On top of a scanner's bridge, a cable chain has to roll beside a column that travels along the bridge; its tray is needed 40 times a year. The datum is the middle of the bridge's rear member, at the front edge of its flat top: the member is 12 mm thick, has M4 threads 375 mm to either side and 6.5 mm back, and is level with the carriages' tops, which extend to 425 mm either way. The column passes 2 mm in front of the datum, while the chain, 28 mm wide, runs along a line 18 mm behind it, with its fixed end held by two M3 screws 14 mm apart, centred 50 mm to the right.

One side of this tray matters: the front, where the column passes. A stock angle is therefore enough, 40 × 25 mm with 2 mm walls, in 6063-T6. Its upright leg stands along the front edge, between chain and column, and leaves the chain 2 mm clear.

The flat leg is 40 mm deep, which carries the whole chain with 8 mm to spare behind. It overhangs the 12 mm member, and that helps: the chain's two 3.4 mm holes lie 6 mm beyond the member's back, so nuts fit underneath.

At 850 mm long it rests on both carriages as well as the member. Two 4.5 mm holes, 750 mm apart, screw it down. It is sawn, drilled in a jig and anodised.

The part in FreeCAD (millimetres):

```python
"""X tray."""

import FreeCAD as App
import Part
from FreeCAD import Vector

WIDTH = 870
BEAM = 60
SIDE_X = (WIDTH - BEAM) / 2
CARRIAGE, CARRIAGE_TOP = (40, 90, 203), 215
BRIDGE_SPAN = 2 * SIDE_X - CARRIAGE[0]
REAR_MEMBER, REAR_MEMBER_AT = (BRIDGE_SPAN, 12, 120), (0, 28, 155)
REAR_FACE = REAR_MEMBER_AT[1] - REAR_MEMBER[1] / 2
X_CHAIN_AT = (50, 40, 217)
X_TRAY = (850, 40, 25)
TRAY_WALL = 2
CHAIN_BOLTS = [(-7, 0), (7, 0)]
X_TRAY_BOLTS = [(-375, 6.5), (375, 6.5)]
X_TRAY_HOLES = [
    (4.5, TRAY_WALL, TRAY_WALL, X_TRAY_BOLTS),
    (3.4, TRAY_WALL, X_CHAIN_AT[2] - CARRIAGE_TOP,
     [(X_CHAIN_AT[0] + x, X_CHAIN_AT[1] - REAR_FACE + y) for x, y in CHAIN_BOLTS]),
]

length, width, height = X_TRAY

# An angle with its heel at the origin
profile = Part.makePolygon([
    Vector(-length / 2, y, z)
    for y, z in [
        (0, 0),
        (width, 0),
        (width, TRAY_WALL),
        (TRAY_WALL, TRAY_WALL),
        (TRAY_WALL, height),
        (0, height),
        (0, 0),
    ]
])
piece = Part.Face(profile).extrude(Vector(length, 0, 0))

for d, depth, top, places in X_TRAY_HOLES:
    drills = [Part.makeCylinder(d / 2, depth, Vector(x, y, top - depth)) for x, y in places]
    piece = piece.cut(drills)

result = piece
Part.show(result)
```
